This piece houses and guides all 39 drawers of a workshop parts cabinet. Sizes in mm; datum: middle of the front face, at bench level.

- 30 small drawers, 54.3 wide, 37.9 high: centres x = ±29.25, ±87.75, ±146.25; floors z = 216.5 to 382.5, every 41.5.
- 9 large drawers, 112.1 wide, 61.9 high: x = 0, ±117.3; floors z = 18, 83.5, 149.
- All are 144 long, plus 9 of lip; front walls' insides 10 behind the face; rear rims 1.4 lower than front rims. A gate mark may protrude under mid-floor.
- Drawers stop when shut and after at least 115 of travel, against 50 N, yet come out when tipped up.
- Contents: 0.3 kg (small), 1 kg (large), for years.
- Wall: 4 mm pan-head screws at x = ±87.75, z = 50 and 409, tightened from the front.
- Stacks on its own kind.
- Oily workshop; at most 1.2 kg.
- 100,000 a year.

Full shelves and a closed back would break the mass limit, so most of the drawers run on ledges 75 mm long, and the partitions are notched away behind a front post. Bays are 1.2 mm wider than the drawers. One injection moulding in black PP suits the volume and the oil. The bays open rearward by 0.5 degree a side to release the core.

The lower partitions are 4 mm thick at the front, the upper ones 3 mm, because the lower ones also carry load from the upper drawers for years.

Two tabs, 4.5 mm high, hang over each bay and overlap the rear wall by about 2.3 mm. At 50 N each takes 25 N, a bending stress of about 3.4 MPa. Tipping the drawer frees it.

Two rear straps, 4 mm thick, hold the keyholes in line with drawer bays, so a screwdriver reaches them. Crossed ribs stiffen the base against twist. Grooves 0.8 mm deep clear the gate marks of the bottom drawers. Corner pegs and sockets locate a stack.

CAD program (build123d, mm):

```python
"""Frame."""

from collections import namedtuple
from math import atan2, degrees, hypot, radians, tan
from build123d import *

WIDTH, DEPTH, HEIGHT = 365, 160, 435
WALL = 2
TOP_T, BASE_T, REAR_RIM = 3, 2.5, 3  # top plate at its front, base plate, and the rear rims of both
DRAFT = 0.5  # of the bays; the ledges fall to the rear by it, so the drawers lean inward
SLOPE = tan(radians(DRAFT))
ENTRY_DRAFT, POCKET_DRAFT, BOSS_DRAFT = 3, 2, 1
POCKET_R, SIDE_DEPTH, TRAY_DEPTH = 1.5, 7, 14  # sunk side panels, top tray and underside
GRID_Y, LEDGE_END = 10, 85  # front and rear ends of partitions, ledges and shelf
COLUMNS, PITCH, BAY_R = 6, 58.5, 1
PARTITION, LEDGE = 3, 3  # thicknesses at the front; the shelf is as thick as a ledge
LOWER_PARTITION = 4  # thicker than the upper ones, against buckling under a lasting load
TRACK = 2  # two rails in each bay of the shelf carry its drawers over the ties of the straps
BASE_Z, SILL_Z, SILL_R, SILL_BLEND = 18, 15.2, 8, 2
RELIEF_W, RELIEF_H = 5, 0.8  # a groove in the base passes the gate's vestige under each bottom drawer
NOTCH_Y, WEB_ROOT, WEB_TIP, WEB_R = 32, 10, 5, 4  # the partitions are cut away from behind
TAB_X, TAB_W = 6.5, 3  # two tabs hang into each drawer: its front wall meets them when shut, its rear wall when open
TAB_H = 4.5
TAIL_H, TAIL_L = 1.5, 15  # a ramp behind each tab presses the rear wall down: it brakes a drawer and limits its droop
STRAP_X, STRAP_W = 1.5 * PITCH, 25
STRAP_T, SHUT_OFF = 4, 3  # the ties of the straps widen to the front by the angle at which the mould shuts
LAND, GROOVE_DRAFT = 1, 1.2  # of the mould's steel round a ledge that stands in line with a tie
CHANNEL = 1  # shelf and top are thinner by this in line with the straps, where their draft is reversed
KEYHOLE_D, KEYHOLE_W, KEYHOLE_L = 9.5, 4.5, 10  # for 4 mm pan-head wall screws
KEYHOLE_Z = (40, 399)
LATTICE_T, LATTICE_PITCH, LATTICE_Y, LATTICE_Z = 1.6, PITCH / 2, 15, 1  # crossed ribs under the base
LATTICE_RIBS, LATTICE_RUN = 17, 6 * LATTICE_PITCH  # ribs each way, and how far each runs to the side
LATTICE_W = 11 * LATTICE_PITCH  # over this width they reach below the rim, and into the tray of a stack
FOOT_X, FOOT_Y, FOOT_D, FOOT_H, FOOT_CHAMFER = 171, 6, 6.6, 4, 0.5
REAR_FOOT_Y, FOOT_BOSS_D, FOOT_BORE, FOOT_BORE_H = 153, 9.8, 4, 12.5
SOCKET_BOSS_D, SOCKET_D, SOCKET_H = 10.5, 7, 10  # the sockets take the corner feet of a cabinet stacked on top
TRAY_RIB_W, TRAY_RIB_H = 1.6, 1.2
DIMPLE_D, DIMPLE_H, DIMPLE_X, DIMPLE_Z = 3.6, 0.6, 178.5, (11, 279, 427.5)
PIP_D, PIP_H, PIP_Z, PAD_D = 1.8, 0.4, (23, 357), 5.2  # pips in the dimples and on the partitions, pads on the shelf
Size = namedtuple("Size", "columns rows pitch partition rise floor ledge notch_r tab wall gate_d dividers spacing beads")
ROOM_W = COLUMNS * PITCH - PARTITION
LARGE = Size(columns=3, rows=3, pitch=(ROOM_W + LOWER_PARTITION) / 3, partition=LOWER_PARTITION, rise=65.5, floor=BASE_Z,
             ledge=12, notch_r=20, tab=12, wall=1.3, gate_d=2, dividers=3, spacing=33, beads=0)
SHELF_Z = BASE_Z + LARGE.rows * LARGE.rise
SMALL = Size(columns=COLUMNS, rows=5, pitch=PITCH, partition=PARTITION, rise=41.5, floor=SHELF_Z + TRACK,
             ledge=8, notch_r=9, tab=7, wall=1.1, gate_d=1.6, dividers=2, spacing=50, beads=5)
CEILING_Z = SMALL.floor + SMALL.rows * SMALL.rise - LEDGE
CORNERS = [(x, y) for x in (-FOOT_X, FOOT_X) for y in (FOOT_Y, REAR_FOOT_Y)]
FEET = CORNERS + [(0, FOOT_Y), (0, REAR_FOOT_Y)]
KEYHOLES = [(x, z) for x in (-STRAP_X, STRAP_X) for z in KEYHOLE_Z]
GATES = [(x, z) for x in (-DIMPLE_X, DIMPLE_X) for z in DIMPLE_Z] + [(x, DIMPLE_Z[-1]) for x in (-STRAP_X, STRAP_X)]
LOW = (Align.CENTER, Align.MIN)
TRAY_FLOOR = Plane((0, DEPTH / 2, CEILING_Z + TOP_T), x_dir=(-1, 0, 0))
UNDERSIDE = Plane((0, DEPTH / 2, BASE_Z - BASE_T - (DEPTH / 2 - GRID_Y) * SLOPE), x_dir=(1, 0, 0), z_dir=(0, -SLOPE, -1))


def columns(size):
    return [(i - (size.columns - 1) / 2) * size.pitch for i in range(size.columns)]


def floors(size):
    return [size.floor + i * size.rise for i in range(size.rows)]


def bays(size):
    return [(x, z) for z in floors(size) for x in columns(size)]


def flare(y):
    """How far the draft has opened the bays at the depth y."""
    return (y - GRID_Y) * SLOPE


def facing_front(y):
    return Plane.XZ.offset(-y)


def facing_rear(y):
    return Plane((0, y, 0), x_dir=(-1, 0, 0), z_dir=(0, 1, 0))


def tray_pocket(face):
    """The hollow inside the rim of the top or the base, above this face of its plate."""
    with BuildPart() as pocket:
        with BuildSketch(face.offset(TRAY_DEPTH)) as plan:
            with Locations((0, (REAR_RIM - WALL) / 2)):
                Trapezoid(ROOM_W + 2 * flare(DEPTH), DEPTH - WALL - REAR_RIM, 90 - DRAFT)
            fillet(plan.vertices(), 2 * WALL)
        extrude(amount=-TRAY_DEPTH, taper=POCKET_DRAFT)
        fillet(pocket.faces().sort_by(Axis(face.origin, face.z_dir))[0].edges(), POCKET_R)
    return pocket.part


def side_pocket(way):
    """The sunk panel of the right (way = 1) or left (way = -1) side wall."""
    face = Plane((way * (ROOM_W / 2 + WALL + flare(DEPTH / 2)), DEPTH / 2, (HEIGHT + FOOT_H) / 2),
                 x_dir=(0, 0, 1), z_dir=(way, -SLOPE, 0))
    with BuildPart() as pocket:
        with BuildSketch(face.offset(SIDE_DEPTH)):
            RectangleRounded(HEIGHT - FOOT_H - 2 * WALL, DEPTH - 2 * WALL, WALL)
        extrude(amount=-SIDE_DEPTH, taper=POCKET_DRAFT)
        fillet(pocket.faces().sort_by(Axis(face.origin, face.z_dir))[0].edges(), POCKET_R)
    return pocket.part


def wedge(width, height, length, angle=DRAFT, radius=0):
    """A block that starts at the front of the ledges and narrows to the rear by the angle."""
    with BuildPart() as block:
        with BuildSketch(facing_rear(GRID_Y)):
            Rectangle(width, height, align=LOW)
        extrude(amount=length)
        draft(block.faces().filter_by(Axis.Y, reverse=True), facing_rear(GRID_Y), angle)
        if radius:
            fillet(block.edges().group_by(Axis.Y)[1], radius)
    return block.part


def tab(size):
    """A stop with its tail, which runs out into the ledge above."""
    back, end = GRID_Y + size.tab, GRID_Y + size.tab + TAIL_L
    with BuildPart() as stop:
        add(wedge(TAB_W, TAB_H + LEDGE / 2, size.tab + TAIL_L))
        with BuildSketch(Plane.YZ):
            Polygon((back, 0), (end, 0), (end, TAB_H + LEDGE / 4), (back, TAB_H - TAIL_H), align=None)
        extrude(amount=TAB_W, both=True, mode=Mode.SUBTRACT)
    return stop.part


def strap_zones(margin=0):
    """The room in line with the two straps, which widens to the front."""
    run = DEPTH - GRID_Y
    with BuildPart() as zones:
        with BuildSketch(Plane((0, GRID_Y, FOOT_H))):
            with GridLocations(2 * STRAP_X, 0, 2, 1):
                Trapezoid(STRAP_W + 2 * (margin + (run - STRAP_T) * tan(radians(SHUT_OFF))), run, 90 - SHUT_OFF, align=LOW)
        extrude(amount=HEIGHT - FOOT_H)
    return zones.part


def strap_openings():
    """What stays open in front of the straps, below and above the shelf; its draft runs against that of the bays."""
    with BuildPart() as openings:
        for z0, z1 in ((SILL_Z, SHELF_Z - LEDGE), (SHELF_Z - CHANNEL, CEILING_Z + CHANNEL)):
            add(Pos(0, 0, z0) * wedge(WIDTH, z1 - z0, DEPTH - STRAP_T - GRID_Y))
        add(strap_zones(), mode=Mode.INTERSECT)
    return openings.part


def strap_blades():
    """The blades of the mould that form these openings; they are grooved to pass the wide ledges of the large bays."""
    with BuildPart() as blades:
        add(strap_openings())
        with Locations([(x, 0, z - LEDGE - LAND) for x in (-LARGE.pitch / 2, LARGE.pitch / 2) for z in floors(LARGE)[1:]]):
            add(wedge(2 * (LARGE.ledge + LAND), LEDGE + 2 * LAND, DEPTH, -GROOVE_DRAFT), mode=Mode.SUBTRACT)
    return blades.part


def base_rib(length):
    """A drafted rib along x, which reaches up into the base plate."""
    with BuildPart() as rib:
        with BuildSketch(Plane.XY.offset(LATTICE_Z)):
            Rectangle(length, LATTICE_T)
        extrude(amount=BASE_Z - BASE_T)
        draft(rib.faces().filter_by(Axis.Y), Plane.XY.offset(LATTICE_Z), -DRAFT)
    return rib.part


def lattice():
    """Crossed ribs make the base stiff in twist, so that on a wall the straps carry the partitions through it."""
    span = REAR_FOOT_Y - LATTICE_Y
    with BuildPart() as ribs:
        with Locations((0, LATTICE_Y + span / 2)):
            with GridLocations(LATTICE_PITCH, 0, LATTICE_RIBS, 1):
                for way in (1, -1):
                    add(base_rib(hypot(LATTICE_RUN, span)), rotation=(0, 0, way * degrees(atan2(span, LATTICE_RUN))))
            with GridLocations(0, span, 1, 2):
                add(base_rib(WIDTH))
        # From front to rear: between the middle feet, under the partitions and under the straps
        with Locations([(x, DEPTH / 2) for x in (-STRAP_X, -PITCH, 0, PITCH, STRAP_X)]):
            add(base_rib(DEPTH), rotation=(0, 0, 90))
        # Beside each strap, two short ribs tie the rear rim to the nearest crossings
        with Locations([(x, DEPTH) for x in (-STRAP_X, STRAP_X)]):
            with GridLocations(LATTICE_PITCH, 0, 2, 1):
                add(base_rib(2 * (DEPTH - REAR_FOOT_Y) + span * LATTICE_PITCH / LATTICE_RUN), rotation=(0, 0, 90))
    return ribs.part


def notch(size):
    """The outline that is cut from a partition in one bay, about the bay's mid-height."""
    half = (size.rise - LEDGE) / 2
    side = [(NOTCH_Y, half - WEB_ROOT), (LEDGE_END, half - WEB_TIP), (LEDGE_END, half), (LEDGE_END + WALL, half)]
    with BuildSketch() as outline:
        Polygon(*[(y, -z) for y, z in side], *side[::-1], align=None)
        fillet(outline.vertices().group_by(Axis.X)[1].sort_by(Axis.Y)[1:3], WEB_R)
        fillet(outline.vertices().group_by(Axis.X)[0], size.notch_r)
    return outline.sketch


with BuildPart() as frame:
    with BuildSketch(Plane.XY.offset(FOOT_H)):
        Rectangle(WIDTH, DEPTH, align=LOW)
    extrude(amount=HEIGHT - FOOT_H)

    # Entry; the round nose of the sill blends into the side borders
    with BuildPart(mode=Mode.SUBTRACT) as entry:
        with BuildSketch(Plane.YZ):
            Rectangle(2 * GRID_Y, CEILING_Z + CHANNEL, align=LOW)
            with Locations((0, SILL_Z)):
                RectangleRounded(DEPTH, DEPTH, SILL_R, align=(Align.MIN, Align.MAX), mode=Mode.SUBTRACT)
        extrude(amount=ROOM_W / 2, both=True)
        draft(entry.faces().filter_by(Axis.X) + [entry.faces().sort_by(Axis.Z)[-1]], facing_rear(GRID_Y), ENTRY_DRAFT)
        fillet(entry.edges().filter_by(GeomType.LINE, reverse=True), SILL_BLEND)

    # Open back
    with BuildPart(mode=Mode.SUBTRACT):
        with Locations((0, 0, BASE_Z)):
            add(wedge(ROOM_W, CEILING_Z - BASE_Z, DEPTH, -DRAFT, BAY_R))
        split(bisect_by=facing_rear(LEDGE_END))

    length = LEDGE_END - GRID_Y
    for size, deck in ((LARGE, BASE_Z), (SMALL, SHELF_Z)):
        clear = size.rise - LEDGE
        # Bays; those of the lowest row reach down to the base or the shelf
        for z, bottom in zip(floors(size), [deck, *floors(size)[1:]]):
            with Locations([(x, 0, bottom) for x in columns(size)]):
                add(wedge(size.pitch - size.partition, z + clear - bottom, length, -DRAFT, BAY_R), mode=Mode.SUBTRACT)
        # A slot down each column leaves only ledges
        with Locations([(x, 0, size.floor + size.rise / 2) for x in columns(size)]):
            add(wedge(size.pitch - 2 * size.ledge, (size.rows - 1) * size.rise, length, -DRAFT), mode=Mode.SUBTRACT)
        # Notches in the partitions
        with BuildSketch(Plane.YZ):
            with Locations([(0, z + clear / 2) for z in floors(size)]):
                add(notch(size))
        extrude(amount=columns(size)[-1], both=True, mode=Mode.SUBTRACT)
        # Tabs
        with Locations([(x, 0, z + clear - TAB_H) for x, z in bays(size)]):
            with GridLocations(size.pitch - 2 * TAB_X, 0, 2, 1):
                add(tab(size))
    # Rails on the shelf
    with Locations([(x, 0, SHELF_Z - LEDGE / 2) for x in columns(SMALL)]):
        with GridLocations(PITCH - 2 * TAB_X, 0, 2, 1):
            add(wedge(TAB_W, TRACK + LEDGE / 2, length))
    # Grooves in the base, in line with the gates of the drawers
    with Locations([(x, 0, BASE_Z - RELIEF_H) for x in columns(LARGE)]):
        add(wedge(RELIEF_W, 2 * RELIEF_H, DEPTH, -DRAFT), mode=Mode.SUBTRACT)

    # Rear straps with keyholes
    add(strap_zones() - strap_openings())
    add(strap_blades(), mode=Mode.SUBTRACT)
    with BuildSketch(facing_front(DEPTH)):
        with Locations(KEYHOLES):
            Circle(KEYHOLE_D / 2)
    extrude(amount=STRAP_T, taper=BOSS_DRAFT, mode=Mode.SUBTRACT)
    with BuildSketch(facing_front(DEPTH)):
        with Locations([(x, z + KEYHOLE_L / 2) for x, z in KEYHOLES]):
            SlotCenterToCenter(KEYHOLE_L, KEYHOLE_W, rotation=90)
    extrude(amount=STRAP_T, taper=BOSS_DRAFT, mode=Mode.SUBTRACT)

    # Top tray, with a rib over each partition and four stacking sockets
    add(tray_pocket(TRAY_FLOOR), mode=Mode.SUBTRACT)
    with BuildSketch(TRAY_FLOOR):
        with GridLocations(PITCH, 0, SMALL.columns - 1, 1):
            Rectangle(TRAY_RIB_W, DEPTH - WALL)
    extrude(amount=TRAY_RIB_H, taper=POCKET_DRAFT)
    with BuildSketch(Plane.XY.offset(CEILING_Z + TOP_T)):
        with Locations(CORNERS):
            Circle(SOCKET_BOSS_D / 2)
    extrude(amount=HEIGHT - CEILING_Z - TOP_T, taper=BOSS_DRAFT)
    with BuildSketch(Plane.XY.offset(HEIGHT)):
        with Locations(CORNERS):
            Circle(SOCKET_D / 2)
    extrude(amount=-SOCKET_H, taper=BOSS_DRAFT, mode=Mode.SUBTRACT)

    # The hollow underside leaves the sill, the ties of the straps, the bosses of the feet and the lattice
    ribs = lattice()
    with BuildPart(mode=Mode.SUBTRACT):
        add(tray_pocket(UNDERSIDE))
        with BuildSketch(Plane.YZ):
            with Locations((0, SILL_Z - SILL_R)):
                Rectangle(GRID_Y + WALL, BASE_Z, align=Align.MIN)
            with Locations((WALL, SILL_Z - WALL)):
                RectangleRounded(DEPTH, BASE_Z, SILL_R - WALL, align=(Align.MIN, Align.MAX), mode=Mode.SUBTRACT)
        extrude(amount=WIDTH / 2, both=True, mode=Mode.SUBTRACT)
        add(Pos(0, 0, SILL_Z - WALL - FOOT_H) * strap_zones(WALL), mode=Mode.SUBTRACT)
        with BuildSketch(Plane.XY.offset(FOOT_H)):
            with Locations(FEET):
                Circle(FOOT_BOSS_D / 2)
        extrude(amount=BASE_Z, taper=-BOSS_DRAFT, mode=Mode.SUBTRACT)
        add(ribs, mode=Mode.SUBTRACT)
    # The part of the lattice that stands below the rim
    with BuildPart():
        with BuildSketch(Plane((0, LATTICE_Y - LATTICE_T, 0))):
            Rectangle(LATTICE_W, DEPTH - STRAP_T - LATTICE_Y + LATTICE_T, align=LOW)
        extrude(amount=FOOT_H)
        add(ribs, mode=Mode.INTERSECT)

    # Cored feet
    with BuildSketch(Plane.XY.offset(FOOT_H)):
        with Locations(FEET):
            Circle(FOOT_D / 2)
    extrude(amount=-FOOT_H, taper=BOSS_DRAFT)
    chamfer(frame.edges().group_by(Axis.Z)[0], FOOT_CHAMFER)
    with BuildSketch():
        with Locations(FEET):
            Circle(FOOT_BORE / 2)
    extrude(amount=FOOT_BORE_H, taper=BOSS_DRAFT, mode=Mode.SUBTRACT)

    # Sunk side panels
    add([side_pocket(1), side_pocket(-1)], mode=Mode.SUBTRACT)

    # Dimples round the gates in the front border
    with BuildSketch(facing_rear(0)):
        with Locations(GATES):
            Circle(DIMPLE_D / 2)
            Circle(PIP_D / 2, mode=Mode.SUBTRACT)
    extrude(amount=DIMPLE_H, mode=Mode.SUBTRACT)
    # Pips on the partitions, and round pads where three of them end on the shelf
    with BuildSketch(facing_front(GRID_Y)):
        for size, z in zip((LARGE, SMALL), PIP_Z):
            with Locations([(x + size.pitch / 2, z) for x in columns(size)[:-1]]):
                Circle(PIP_D / 2)
    extrude(amount=PIP_H)
    with BuildSketch(facing_rear(GRID_Y)):
        with Locations([(x, SHELF_Z - LEDGE / 2) for x in columns(LARGE)]):
            Circle(PAD_D / 2)
    extrude(amount=WALL)

result = frame.part
```
